Between the clamp socket of a robot's welding torch and its gas nozzle runs a curved neck, which carries current, shielding gas and wire. The datum is the centre of its rear end face, with z pointing forward along the rear axis.

- Rear neighbour: a brass plug at z = 0, with a spigot 9.425 mm across that reaches 8 mm into the neck.
- Front neighbour: a brass gas diffuser with the same spigot. Its shoulder centre lies at x = 52.1, z = 170.4 mm, and its axis leans 34° from z toward x.
- An insulating sleeve of 16 mm bore slides over the whole neck.
- A wire liner 4 mm across runs through it with gas around it. For smooth feeding it wants a bend radius of 150 mm or more.
- Current: 350 A. Arc heat reaches the front end.
- Needed: 1,000 a year.

Current and heat both call for copper, and a thick tube does all three jobs at once: the wall conducts, and the bore takes liner and gas. A 15.875 mm tube with a 3.175 wall just passes the 16 mm sleeve. Its 9.525 bore leaves 0.05 mm a side round the spigots, a gap that silver solder fills.

The wall's section is 127 mm², so 350 A make 2.8 A/mm². Over the neck's 183 mm that is about 3 W of loss, little beside the arc's heat.

The end positions leave one choice, the bend radius. At 150 mm the liner would be at its limit; at 300 hardly any straight tube would remain at the ends. I take 200 mm through 34°. That leaves 32 mm straight at each end, so the spigots sit in round, unbent bore and the bender has something to grip. One bend in one plane makes the part.

The part in build123d (millimetres):

```python
"""Torch neck."""

from build123d import *

NECK_D = 15.875
NECK_WALL = 3.175
NECK_RUN = 32
NECK_R = 200
NECK_BEND = 34
NECK_END = 32
CUT = Mode.SUBTRACT
bore = NECK_D - 2 * NECK_WALL
d = NECK_D

with BuildPart() as part:
    with BuildLine(Plane.XZ):
        Line((0, 0), (0, NECK_RUN))
        bend = CenterArc((NECK_R, NECK_RUN), NECK_R, 180, -NECK_BEND)
        Line(bend @ 1, bend @ 1 + (bend % 1) * NECK_END)
    with BuildSketch():
        Circle(d / 2)
        Circle(bore / 2, mode=CUT)
    sweep()

result = part.part
```
